The last gear of a small servo is also its output shaft. 100,000 a year.

Heights from the underside of its toothing, on its axis; mm.

- Driven by an 11-tooth pinion, module 0.6, 20 degrees, shift +0.4, tips 8.2, from 0 to 4.6, 11 away. Reduction 2.27:1. A 14.8 wheel on that axis begins at 4.6.
- Case walls 8.2 from the axis.
- Lower support: fixed boss, 5.42 diameter, ending at 0.9; ribs round it end at -2.7.
- Upper support: ball bearing 6 x 10 x 2.5, from 9.3.
- Horn from 13.8: 23-tooth spline, 5.8 over 5.2, 3.5 long. Its 2.6 screw reaches down to 10.6.
- Holds a sensor fork 3.8 x 3.0 x 5.6, from 1.3 to 6.9.
- Stops 180 degrees apart: case ribs from 4.6 to 7.3, beyond 5.15 from the axis, faces 1.2 off it toward the pinion.
- 0.5 N m at stall, with 50 N sideways at 17.6.

Teeth, shaft and spline in one moulding leave no joint to slip under 0.5 N m. The teeth carry 67 N at stall, with an estimated 94 MPa at their roots; glass-filled PBT bears about 125.

The wheel has 25 teeth, a 4.1 mm face and 16.05 mm tips, which just clear the walls. It is dished from both sides to a 2.1 mm web, so that it sinks less in the mould.

A skirt reaches down to -2.2 with a 5.5 mm bore for the fixed boss, as far from the ball bearing as the ribs allow. The journal is 5.9 mm, with twelve small ribs that crush as the bearing goes on, so moulding scatter doesn't loosen it. At the spline's root the torque gives 500 / 26.7 = 19 MPa of shear.

A lug 2.4 mm wide, reaching 6.6 mm out, meets the case ribs. The fork's pocket is 0.08 mm narrower than the fork, and a 2.2 mm hole above it takes the screw.

CAD program (CadQuery, mm):

```python
"""Output gear, built on its axis from the underside of its toothing.

The constants named Z_ count from the underside of the servo's case instead, 24.2 mm lower.
"""

from math import acos, atan2, cos, hypot, pi, radians, sin, tan
import cadquery as cq

DRAFT = 0.5
WALL = 1.0
BLEND = 0.3  # inside corners
LEAD_IN = 0.3
SLIP = 0.05  # gap between faces that only locate
STACK_GAP = 0.5  # between faces of gears on different axes; half of it is left when they float toward each other
CRUSH, CRUSH_R = 0.045, 0.4  # how far a crush rib stands into its mate, and its radius
Z_SHOULDER = 32.5
OUTPUT_MESH = (0.6, 11, (11, 25), (0.4, -0.045), (8.2, 16.05), (0.03, 0.03), (0.25, 0.2))
WHEEL = 1
PRESSURE_ANGLE = 20
BOARD_T = 0.8
Z_BOARD = 2.3
MOTOR_L = 16
MOTOR_GAP = 0.1  # between the board and the motor above it
Z_BOARD_TOP = Z_BOARD + BOARD_T
Z_MOTOR = Z_BOARD_TOP + MOTOR_GAP + MOTOR_L  # the motor's face, and the deck's underside
DECK_T = 1.0
Z_DECK = Z_MOTOR + DECK_T
FIRST_FACE, SECOND_FACE, THIRD_FACE, OUTPUT_FACE = 1.0, 1.7, 4.2, 4.1
Z_FIRST = Z_DECK + 0.3
Z_SECOND = Z_FIRST + FIRST_FACE + STACK_GAP
Z_THIRD = Z_SECOND + SECOND_FACE + STACK_GAP
THIRD_PINION_H = OUTPUT_FACE + STACK_GAP
Z_TRAIN_TOP = Z_THIRD + THIRD_PINION_H + THIRD_FACE
OUTPUT_WEB, OUTPUT_RIM_D, OUTPUT_HUB_D, Z_OUTPUT = 2.1, 10.4, 6.7, Z_THIRD
SKIRT_D, SKIRT_BORE, SKIRT_SEAT, Z_SKIRT = 8, 5.5, 3.2, Z_SECOND  # the lower bearing reaches down the deck's boss, close to its root
LUG_W = 2.4
LUG_REACH = 6.6
LUG_H = Z_SHOULDER - WALL - Z_OUTPUT - OUTPUT_FACE - STACK_GAP  # of the lug on the wheel, and of the stops under the shoulder
BEARING_BORE = 6
BEARING_W = 2.5
Z_BEARING = Z_TRAIN_TOP + STACK_GAP
JOURNAL_RIBS = 12
SPLINE_TEETH, SPLINE_D, SPLINE_ROOT, SPLINE_L = 23, 5.8, 5.2, 3.5
FORK_W = 3.8
FORK_T = 3
FORK_L = 5.6
FORK_PRESS = 0.08
Z_FORK = Z_SKIRT + SKIRT_SEAT + 0.3  # the jaws' tips
Z_HORN = 38
HORN_PILOT = 2.2  # drilled


def polar(radius, angle):
    return radius * cos(angle), radius * sin(angle)


def teeth(mesh, gear):
    """The outline of a stage's pinion or wheel: involute flanks, fully round roots, and a tooth on +X."""
    module, centres, counts, shifts, tips, thinning, root_room = mesh
    count, alpha = counts[gear], radians(PRESSURE_ANGLE)
    pitch, step = module * count / 2, 2 * pi / count
    base, tip, root = pitch * cos(alpha), tips[gear] / 2, centres - tips[1 - gear] / 2 - root_room[gear] * module
    thickness = module * (pi / 2 + 2 * shifts[gear] * tan(alpha) - thinning[gear])

    def roll(radius):
        return tan(acos(min(base / radius, 1)))

    def half_tooth(radius):
        return thickness / (2 * pitch) + tan(alpha) - alpha - roll(radius) + atan2(roll(radius), 1)

    round_r = 0
    for _ in range(10):  # the round grows until it touches both flanks
        round_r = base * (step / 2 - half_tooth(root + round_r))
    start = max(roll(root + round_r) - round_r / base, 0)
    radii = [base * hypot(1, start + (roll(tip) - start) * k / 6) for k in range(7)]
    outline = cq.Workplane("XY")
    for k in range(count):
        middle = k * step
        rising = [polar(r, middle - half_tooth(r)) for r in radii]
        falling = [polar(r, middle + half_tooth(r)) for r in reversed(radii)]
        outline = (
            outline.spline(rising)
            .threePointArc(polar(tip, middle), falling[0])
            .spline(falling)
            .threePointArc(polar(root, middle + step / 2), polar(radii[0], middle + step - half_tooth(radii[0])))
        )
    return outline.close()


def serration(count, root, tip):
    """The corners of a spline or a straight knurl, between two diameters."""
    step = 2 * pi / count
    tooth = ((root, -0.38), (tip, -0.12), (tip, 0.12), (root, 0.38))
    return [polar(d / 2, (k + part) * step) for k in range(count) for d, part in tooth]


skirt, shoulder, spline = Z_SKIRT - Z_OUTPUT, Z_BEARING - Z_OUTPUT, Z_HORN - Z_OUTPUT
journal_r, top = BEARING_BORE / 2 - SLIP, spline + SPLINE_L
dish = (OUTPUT_FACE - OUTPUT_WEB) / 2

# Wheel, dished from both sides
recess = cq.Workplane("XY").circle(OUTPUT_RIM_D / 2).extrude(dish, taper=4 * DRAFT)
part = (
    teeth(OUTPUT_MESH, WHEEL)
    .extrude(OUTPUT_FACE)
    .cut(recess)
    .cut(recess.mirror("XY").translate((0, 0, OUTPUT_FACE)))
)

# Skirt, hub, bearing journal and spline
hub = (
    cq.Workplane("XZ")
    .polyline([
        (0, skirt), (SKIRT_D / 2 - SLIP, skirt), (SKIRT_D / 2, dish), (OUTPUT_HUB_D / 2 + SLIP, OUTPUT_FACE - dish),
        (OUTPUT_HUB_D / 2, shoulder), (journal_r, shoulder), (SPLINE_D / 2 + 0.01, spline), (0, spline),
    ])
    .close()
    .revolve(360, (0, 0, 0), (0, 1, 0))
)
part = (
    part.union(hub)
    .edges("%CIRCLE")
    .filter(lambda e: min(abs(e.Center().z - z) for z in (dish, OUTPUT_FACE - dish)) < 0.001)
    .fillet(BLEND)
)
splines = (
    cq.Workplane("XY", origin=(0, 0, spline))
    .polyline(serration(SPLINE_TEETH, SPLINE_ROOT, SPLINE_D))
    .close()
    .extrude(SPLINE_L, taper=DRAFT)
)
spline_lead_in = (
    cq.Workplane("XZ")
    .polyline([(SPLINE_ROOT / 2 - 0.1, top), (SPLINE_D / 2 + 0.1, top - 0.5), (SPLINE_D / 2 + 0.1, top)])
    .close()
    .revolve(360, (0, 0, 0), (0, 1, 0))
)
part = part.union(splines).cut(spline_lead_in)

# Crush ribs that grip the bearing, each with a lead-in
ribs = (
    cq.Workplane("XY", origin=(0, 0, shoulder))
    .polarArray(BEARING_BORE / 2 + CRUSH - CRUSH_R, 0, 360, JOURNAL_RIBS)
    .circle(CRUSH_R)
    .extrude(BEARING_W)
    .edges(">Z")
    .chamfer(CRUSH_R / 2)
)
part = part.union(ribs)

# Stop lug
lug = (
    cq.Workplane("XY", origin=(0, LUG_REACH / 2, OUTPUT_FACE - dish))
    .rect(LUG_W, LUG_REACH)
    .extrude(dish + LUG_H, taper=DRAFT)
)
part = part.union(lug)

# Bore for the deck's boss, and the pocket for the potentiometer's drive
bore = (
    cq.Workplane("XZ")
    .polyline([
        (0, skirt), (SKIRT_BORE / 2 + LEAD_IN, skirt), (SKIRT_BORE / 2, skirt + LEAD_IN),
        (SKIRT_BORE / 2, skirt + SKIRT_SEAT), (0, skirt + SKIRT_SEAT),
    ])
    .close()
    .revolve(360, (0, 0, 0), (0, 1, 0))
)
pocket_depth = Z_FORK + FORK_L - Z_SKIRT - SKIRT_SEAT
spread = 2 * pocket_depth * tan(radians(DRAFT))
pocket = (
    cq.Workplane("XY", origin=(0, 0, Z_FORK + FORK_L - Z_OUTPUT))
    .rect(FORK_W - FORK_PRESS, FORK_T + SLIP)
    .workplane(offset=-pocket_depth)
    .rect(FORK_W - FORK_PRESS + spread, FORK_T + SLIP + spread)
    .loft()
)
part = part.cut(bore).cut(pocket)

# Pilot for the horn screw, through to the pocket
part = part.faces(">Z").workplane(origin=(0, 0, top)).cskHole(HORN_PILOT, HORN_PILOT + 2 * LEAD_IN, 90)

result = part
```
